This part links an aluminium centrifuge rotor to its spindle and takes the lid's screw. Heights start 6 mm above the spindle's top face; the part's body must stay above that plane.

The rotor's post has a 26.6 mm bore up to a seat at 55, then an M30 x 1.5 thread from 58 to 75. From above comes the lid's hollow screw: M20 x 2.5 between 40 and 60, then a 22 mm stem from 64 up, with a 2 mm cord O-ring centred at 68.5 in a groove of 18.9 mm root. A 12 mm shaft runs right through; its 16 mm long, 3 mm cross pin travels between 21 and 40.

The spindle drives two 4 mm dowels on a 19 mm circle, which must reach 5 mm below the plane. Torque: 10 N m from the drive, 5 N m from the lid. It gets wet and is autoclaved. 500 a year.

Threads used on every run, and pins that are knocked by a drive, call for hard stainless: 17-4PH, turned from bar and passivated.

The outside is a 26 mm shank, a shoulder that lands on the seat at 55, and M30 x 1.5 up to 73. Threadlocker holds and seals it; 10 N m over the 14 mm of engaged thread is only about 0.5 MPa of shear.

The mouth is bored 22.1 mm, which squeezes the O-ring by 20%, with a tapered lead-in so the ring isn't cut. The M20 thread runs from 36 to 62, so the screw never bottoms. Below it a 17.5 mm chamber goes down to 18, which clears the cross pin's whole travel.

The dowels press into blind holes 3.98 mm in bore and 7 mm deep, and bottom there, which sets their 5 mm projection. Each takes about 530 N.

The part in CadQuery (millimetres):

```python
"""Drive adaptor."""

from math import radians, tan
import cadquery as cq

SPINDLE_TOP_Z = 46
CLOSE_PLAY = 0.1
STEM_D = 22
LID_THREAD = 20
LID_PITCH = 2.5
STEM_HOLE = STEM_D + CLOSE_PLAY
ADAPTOR_Z = SPINDLE_TOP_Z + 6
ADAPTOR_TOP = 125
SHOULDER_Z = 107
SHANK_D = 26
POST_THREAD = 30
ADAPTOR_L, COUNTERBORE, TAP_DEPTH, CHAMBER_DEPTH, SHAFT_HOLE = ADAPTOR_TOP - ADAPTOR_Z, 10, 37, 55, 12.5
DRIVE_PINS = 2
DRIVE_PIN_CIRCLE = 19
DRIVE_PIN_DEPTH = 7
DRIVE_PIN_HOLE = 3.98


def run(rise, angle):
    return rise * tan(radians(angle))


def adaptor_outside():
    shank, thread, shoulder = SHANK_D / 2, POST_THREAD / 2, SHOULDER_Z - ADAPTOR_Z
    return [(shank - 0.5, 0), (shank, 0.5), (shank, shoulder), (thread - 0.8, shoulder), (thread, shoulder + 0.8), (thread, ADAPTOR_L - 0.8), (thread - 0.8, ADAPTOR_L)]


def adaptor_mouth():
    land = ADAPTOR_L - COUNTERBORE
    return [(STEM_HOLE / 2 + run(2, 25), ADAPTOR_L), (STEM_HOLE / 2, ADAPTOR_L - 2), (STEM_HOLE / 2, land), (LID_THREAD / 2, land - (STEM_HOLE - LID_THREAD) / 2)]


core, tapped, floor = (LID_THREAD - LID_PITCH) / 2, ADAPTOR_L - TAP_DEPTH, ADAPTOR_L - CHAMBER_DEPTH
profile = [
    *adaptor_outside(), *adaptor_mouth(), (LID_THREAD / 2, tapped), (core, tapped), (core, floor),
    (SHAFT_HOLE / 2, floor - run(core - SHAFT_HOLE / 2, 20)), (SHAFT_HOLE / 2, 0),
]
adaptor = cq.Workplane("XZ").polyline(profile).close().revolve(360, (0, 0, 0), (0, 1, 0))

drive_pins = (
    cq.Workplane("XY")
    .polarArray(DRIVE_PIN_CIRCLE / 2, 0, 360, DRIVE_PINS)
    .circle(DRIVE_PIN_HOLE / 2)
    .extrude(DRIVE_PIN_DEPTH)
)

result = adaptor.cut(drive_pins)
```
